The rear wall of our furnace is only 0.76 stainless sheet, yet a tube port and a gas head hang from it. Design the part that stiffens the wall there.

The port's axis is the datum. Round it the wall bulges outward with a flat top; on the bulge's inner side, where this part goes, the flat measures 317 x 153 and is centred on the axis. A stainless sleeve, 71 outside, passes through on the axis. A rim on its inner end, 80 across, bears against your part from the cavity side, and the sleeve is joined to it with no gap for microwaves.

Port, tube and gas head weigh about 3 kg, centred some 170 behind the bulge: 3 x 9.81 x 0.17 = 5 N m. A hand leaning on the flange may add 50 N x 0.17 = 8.5 N m. The wall may warm to 90 °C by estimate. Build rate is 200 a year.

About 13.5 N m has to get from a 71 mm sleeve into 0.76 sheet without the sheet giving way round the hole. A flat doubler, laser cut from 1.52 stainless 304 and welded to the bulge, spreads it. Like metal keeps both welds simple, to the wall and to the sleeve.

With the wall it makes 2.28 of steel. Once welded to act as one, that is (2.28 / 0.76)³ = 27 times as stiff in bending as the wall alone.

The plate is 220 x 150. The height nearly fills the bulge's flat and leaves 1.5 above and below, clear of the curved edge. The weight tips the port up and down, so height counts most: as a couple, 13.5 N m is 190 N across the 71 mm hole but only 90 N across 150. Corners are rounded to 15.

The hole is 71.2, so the sleeve slips in with 0.1 all round and its rim overlaps the plate by 4.4, where the weld closes the joint.

The model, in build123d:

```python
"""Port plate. Doubles the bulge, which carries the gas head"""

from build123d import *

T_BRACKET = 1.52
SHIELD_BORE = 71
SLEEVE_HOLE = SHIELD_BORE + 0.2
DOUBLER_W, DOUBLER_H, DOUBLER_R = 220, 150, 15
CUT = Mode.SUBTRACT
BASE = (Align.CENTER, Align.CENTER, Align.MIN)


def boss(d, length, *places, mode=Mode.ADD):
    with Locations(*(places or [(0, 0, 0)])):
        Cylinder(d / 2, length, align=BASE, mode=mode)


def drill(d, depth, *places):
    boss(d, depth, *places, mode=CUT)


def pad(w, h, r, length, *places, mode=Mode.ADD):
    """A rounded rectangle, extruded from each place."""
    with BuildSketch(*[Plane(Location(p)) for p in places or [(0, 0, 0)]]) as sketch:
        RectangleRounded(w, h, r)
    extrude(sketch.sketch, length, mode=mode)


with BuildPart() as plate:
    pad(DOUBLER_W, DOUBLER_H, DOUBLER_R, T_BRACKET)
    drill(SLEEVE_HOLE, T_BRACKET)

result = plate.part
```
